Two links guide the lift arms of a 1/14 loader, one at each side. They make the bucket rise almost straight, so the distance between their pivots matters more than anything else about them.

With the arms down, the rear pivot is 108.5 mm behind and 22.0 mm above the front one, which gives 110.7 mm between centres. Both pivots are pins of 2.95 mm. At each end the link turns in a gap of 2.4 mm, between two ears on the hull in front and two faces inside the arm at the rear. It swings from 11° to 47° above level.

It takes up to 40 N along its length, mostly in compression when the arms push against something fixed. Sand and soil fall on it. 600 a year.

The link is straight and loaded along its length, so a flat bar does it. I cut it by laser from 1.9 mm DC01, which leaves 0.25 mm at each side in the 2.4 mm gaps, and paint it with the holes masked.

The 3 mm holes are reamed after cutting: a laser's edge is too rough for a pivot, and play here would show at the bucket.

The bar is 6 mm wide with round ends. That leaves 1.5 mm of metal round each hole, and at the hole 40 N over 3 x 1.9 mm is 7 MPa.

Being long and thin, it could buckle sideways instead. The limit is π² × 210,000 × 3.43 / 110.7² = 580 N, with 3.43 mm⁴ for 6 x 1.9 mm, so it has fourteen times what it needs.

The model, in CadQuery:

```python
"""Control link."""

from math import dist
import cadquery as cq

PLATE = 1.9
STAY_REAR, STAY_FRONT = (-52.5, 87), (56, 65)
PIN = 3
STAY_W = 6

STAY_L = dist(STAY_REAR, STAY_FRONT)

link = (
    cq.Workplane("XZ")
    .moveTo(STAY_L / 2, 0)
    .slot2D(STAY_L + STAY_W, STAY_W)
    .pushPoints([(0, 0), (STAY_L, 0)])
    .circle(PIN / 2)
    .extrude(-PLATE)
)

result = link
```
